- Ties two plastic decks of a seabed float together and keeps them apart.
- The decks' facing sides are 290 mm apart. A metal bush with a 3 mm flange, 25 mm across, lies on each, and the post stands between the two flanges.
- An M8 bolt or stud enters each end on the axis, by 12 to 15 mm.
- Worst case, a crane's snatch on a unit that hangs crooked: 1,600 N of pull along one post, if the two nearest the lifting point carry it all, and 108 N across it.
- A year in seawater at a time, with crevices at both ends.
- 420 a year, for two sizes of float.

The length follows from the gap: 290 - 2 x 3 = 284 mm. The diameter is mine to choose, and sideways load decides it. With both ends clamped, 108 N bends the post most at its ends, by 108 x 142 = 15,300 N mm. A 16 mm bar with an M8 hole has a section modulus of about 377 mm³ there, so it sees 41 MPa; grade 2 titanium yields at about 275. The pull adds some 11 MPa.

Stainless would be strong enough, but it pits in crevices like those under the flanges. Titanium doesn't, and it is lighter, which a float needs.

At 420 a year the post should need little work, so it stays plain bright bar: sawn, then faced, chamfered and tapped at each end. The threads are 22 mm deep, so no bolt bottoms before it clamps.

The model, in CadQuery:

```python
"""Frame post."""

import cadquery as cq

POST_D = 16
FRAME_GAP = 290
BUSH_FLANGE = 3
POST_LENGTH = FRAME_GAP - 2 * BUSH_FLANGE
PITCH = {1.6: 0.35, 2: 0.4, 3: 0.5, 4: 0.7, 5: 0.8, 6: 1, 8: 1.25, 10: 1.5}  # metric coarse

POST_THREAD = 22


def tapped(work, d, depth):
    """A blind thread down from the workplane, with the tap drill three pitches deeper."""
    return work.cboreHole(tap_drill(d), d, depth, depth + 3 * PITCH[d])


def tap_drill(d):
    return round(round((d - PITCH[d]) * 20) / 20, 2)


d = POST_D
length = POST_LENGTH
thread = 8
depth = POST_THREAD

post = cq.Workplane("XY").circle(d / 2).extrude(length)
post = post.faces("<Z or >Z").edges().chamfer(0.5)
post = tapped(post.faces(">Z").workplane(), thread, depth)
post = tapped(post.faces("<Z").workplane(), thread, depth)

result = post
```
